This beam holds two swivel casters at a warehouse robot's rear, either pushing up with at most 9 kN, 25 mm off its swivel axis, and forms a shelf for switchgear; 800 a year. From its middle on the 5 mm steel floor plate (x across, y rearward), the caster tops lie 74 mm up at x ±170, each with four M8 screws on 90 x 60 mm; their wheels swing within 77 mm of those centres, in 157 mm round floor openings; the floor also has 40.4 x 6.8 mm slots at y -82 (x 0, ±350) and y 82 (x ±50), and 12 mm uprights end at y -85, x ±124. On top, a lift stop at (-96, -80) presses down with 12 kN, cover posts stand at (±285, -38), and M4 screws enter at (253, ±27), (154, -31), (186, 31), (87, ±34), (4, ±34), (-79, ±34), (-253, ±34), (-170, ±54), (-300, -57), (-37, -44), (140, -44) and (±60, 55); the skin leaves a 625 mm radius about y -478.

The casters need a stiff roof 74 mm above the floor plate, and the switchgear needs a flat top. One channel gives both. It is 6 mm S355, laser-cut and bent, 170 mm wide and 80 mm high, with its legs down. Welded to the floor, it becomes a box, open at its ends and at the casters.

A caster's wheels stand 25 mm off its swivel axis, so the nearer leg takes 107/164 of the load, 5.9 kN, from screws 52 mm from the leg's middle. Over about 200 mm of web that gives 5900 × 52/1200 = 256 MPa, under the steel's 355.

The inner leg is 872 mm long and takes the stop's push down to the floor. The outer one is only 510 mm, and the web's ends slant between them to stay inside the rounded skin. Tenons 4 mm deep drop into the floor's slots and locate the beam for welding.

Caster screws pass through 9 mm holes. The M4 holes are tapped straight into the 6 mm web, with over eight turns of thread.

The model, in CadQuery:

```python
"""Rear caster beam."""

import cadquery as cq

SIDES = (1, -1)  # left, right
WIDTH = 1020
FLOOR_Z = 31
FLOOR_T = 5
BED = FLOOR_Z + FLOOR_T
TENON = 40
TENON_H = 4
SHELF_Z = 116
CHANNEL_W, CHANNEL_T, CHANNEL_R, CHANNEL_HALVES = 170, 6, 8, (436, 255)
CHANNEL_TENONS = ((-350, 0, 350), (-50, 50))  # inner leg, outer leg
CASTER_X = 170
CASTER_Y = 478
ROW_PITCH = 83
CLEAR = {3: 3.4, 4: 4.5, 5: 5.5, 6: 6.6, 8: 9, 10: 11}  # ISO 273 holes


def corners(dx, dy, at=(0, 0)):
    return [(at[0] + sx * dx / 2, at[1] + sy * dy / 2) for sx in SIDES for sy in SIDES]


CASTER_SCREWS = corners(90, 60)
CASTER_HOLES = [(s * CASTER_X + x, y) for s in SIDES for x, y in CASTER_SCREWS]
PORT_FEET = [(s * 60, 533) for s in SIDES]
REAR_SADDLES = [(-300, 421), (-37, 434), (140, 434)]
ROW = [(CASTER_X + (1 - k) * ROW_PITCH, CASTER_Y) for k in range(5)]
POWER_UNITS = {
    "fuse": dict(holes=[(0, -27), (0, 27)], at=ROW[:1]),
    "isolator": dict(holes=[(-16, -31), (16, 31)], at=ROW[1:2]),
    "tap": dict(holes=[(0, -34), (0, 34)], at=ROW[2:3]),
    "contactor": dict(holes=[(0, -34), (0, 34)], at=ROW[3:] + [(-CASTER_X - ROW_PITCH, CASTER_Y)]),
    "block": dict(holes=[(0, -54), (0, 54)], at=[(-CASTER_X, CASTER_Y)]),
}


def spread(places, points):
    """A pattern of points on each of several places."""
    return [(px + x, py + y) for px, py in places for x, y in points]


CHANNEL_EDGE = [(CHANNEL_HALVES[0], -44), (320, -15), (CHANNEL_HALVES[1], 44)]  # the web's edge, from the long leg to the short one

unit_screws = [point for unit in POWER_UNITS.values() for point in spread(unit["at"], unit["holes"])]
shelf_holes = [
    (CLEAR[8], CASTER_HOLES),
    (4, [(x, y - CASTER_Y) for x, y in unit_screws + REAR_SADDLES + PORT_FEET]),
]

channel_height = SHELF_Z - BED
leg = (CHANNEL_W - CHANNEL_T) / 2
edge = [(CHANNEL_HALVES[0], -CHANNEL_W), *CHANNEL_EDGE, (CHANNEL_HALVES[1], CHANNEL_W)]

inside = (
    cq.Workplane("XY")
    .box(WIDTH, CHANNEL_W - 2 * CHANNEL_T, channel_height - CHANNEL_T, centered=(True, True, False))
    .edges("|X and >Z")
    .fillet(CHANNEL_R)
)
plan = cq.Workplane("XY").polyline(edge + [(-x, y) for x, y in edge[::-1]]).close().extrude(SHELF_Z)
beam = (
    cq.Workplane("XY")
    .box(WIDTH, CHANNEL_W, channel_height, centered=(True, True, False))
    .edges("|X and >Z")
    .fillet(CHANNEL_R + CHANNEL_T)
    .cut(inside)
    .intersect(plan)
)

for s, tenons in zip(SIDES, CHANNEL_TENONS):
    beam = beam.union(
        cq.Workplane("XY")
        .pushPoints([(x, -s * leg) for x in tenons])
        .rect(TENON, CHANNEL_T)
        .extrude(-TENON_H)
    )

top = cq.Workplane("XY", origin=(0, 0, channel_height))
for d, places in shelf_holes:
    beam = beam.copyWorkplane(top).pushPoints(places).hole(d)

result = beam
```
